Lead the exhaust from a 32 cc two-stroke down to a muffler that lies crosswise, lower and further aft.

Datum: the centre of the exhaust port's face, which looks outboard. A separate 3 mm flange with a 20.2 mm bore is welded to your part. It sits from 1 to 4 mm outboard. The muffler's inlet is a 20 mm pipe that also faces outboard. Its end is 8 mm inboard of the datum, 98 mm aft and 221 mm down. A flexible coupler, 20 mm in bore, joins the two ends across an 8 mm gap and needs 18 mm of straight pipe.

Keep clear of the starter cord, pulled outboard 44 mm aft and 58 mm down by a grip that rests 30 mm outboard, and of a carbon tube whose near side is 112 mm outboard. Hot gas, vibration, 60 a year.

Both pipe ends face outboard, so the header has to go out, down, aft and back in. That makes three right-angle bends in one tube, with no welds along the way.

It is 304 tube, 20 mm outside with a 0.8 mm wall, which resists hot exhaust and matches both flange and coupler. All bends have the same 32 mm centreline radius, so one bending tool makes them. The shortest straight between bends is 34 mm.

The long leg runs down 72 mm outboard of the port. Its outer side is then 82 mm out, 30 mm from the carbon tube, and it passes ahead of the starter cord. But the pipe's skin is only 44 - 10 = 34 mm from the cord's line, and a fist round the grip reaches about 35 mm to the side. With the grip 30 mm out, inboard of the leg, a warm restart could burn the hand. So the engine's designer is asked for a starter cord 100 mm longer, with a stiff 100 mm sleeve over it, of aluminium because it lies beside the hot pipe. The grip then rests 130 mm out. Fingers round it reach about 30 mm back, to 100 mm out, which is still 18 mm outboard of the pipe. The header is fitted only to engines with this cord. The model doesn't have the longer cord or its sleeve yet.

The last straight is 40 mm, enough for the coupler's 18 mm grip. At the other end the tube stops 1 mm inside the flange's face, so it does not touch the gasket. The tube is about 420 mm long and weighs 48 mm² × 420 mm × 7.9 g/cm³ = 160 g.

CAD program (FreeCAD, mm):

```python
"""Exhaust header, in the aircraft's coordinates: x points outboard, y aft, z up. The centre of the exhaust port's face is at (34, 190, 543.1)."""

from math import pi, sqrt
import FreeCAD as App
import Part
from FreeCAD import Vector

HUB_Z = 667
PLATE_GAP = 34
PLATE_T = 1.5
UPPER_Z = HUB_Z + PLATE_GAP / 2
UPPER_TOP = UPPER_Z + PLATE_T
WHEEL_BACK = 26
SHIM = 0.5
B6000 = (10, 26, 8)
FOOT_Z = UPPER_TOP + 2.5
GEAR_Z = FOOT_Z + B6000[2] + SHIM + WHEEL_BACK
BELT_PITCH = 5
BELT_L = 600
PITCH_LINE = 0.57
LARGE_TEETH = 30
SMALL_TEETH = 20
LARGE_D, SMALL_D = (teeth * BELT_PITCH / pi - 2 * PITCH_LINE for teeth in (LARGE_TEETH, SMALL_TEETH))
BELT_RUN = BELT_L / 2 - (LARGE_TEETH + SMALL_TEETH) * BELT_PITCH / 4
CRANK_Z = GEAR_Z - (BELT_RUN + sqrt(BELT_RUN**2 - (LARGE_D - SMALL_D) ** 2 / 2)) / 2
CYLINDER_Y = 190
PORT_Z = 58
EXHAUST_X = 34
HEADER_D = 20
HEADER_WALL = 0.8
HEADER_BEND = 32
HEADER_X = 106
HEADER_END = 34
GASKET_T = 1
MUFFLER_Y = 288
MUFFLER_Z = 322
X = Vector(1, 0, 0)
FLANGE_X = EXHAUST_X + GASKET_T  # the gasket is 1.2 thick, and drawn as the screws squeeze it
HEADER_PATH = [(FLANGE_X + 1, CYLINDER_Y, CRANK_Z + PORT_Z), (HEADER_X, CYLINDER_Y, CRANK_Z + PORT_Z), (HEADER_X, CYLINDER_Y, MUFFLER_Z), (HEADER_X, MUFFLER_Y, MUFFLER_Z), (HEADER_END, MUFFLER_Y, MUFFLER_Z)]

corners = [Vector(*p) for p in HEADER_PATH]
edges = []
end = corners[0]
for before, corner, after in zip(corners, corners[1:], corners[2:]):
    way_in, way_out = (corner - before).normalize(), (after - corner).normalize()
    start = corner - way_in * HEADER_BEND
    edges.append(Part.LineSegment(end, start).toShape())
    end = corner + way_out * HEADER_BEND
    inward = way_out - way_in
    middle = corner + inward * (HEADER_BEND * (1 - 1 / sqrt(2)))
    edges.append(Part.Arc(start, middle, end).toShape())
edges.append(Part.LineSegment(end, corners[-1]).toShape())
path = Part.Wire(edges)


def sweep(radius):
    profile = Part.Wire([Part.makeCircle(radius, corners[0], X)])
    return path.makePipeShell([profile], True, False)


header = sweep(HEADER_D / 2).cut(sweep(HEADER_D / 2 - HEADER_WALL))

result = header
Part.show(result)
```
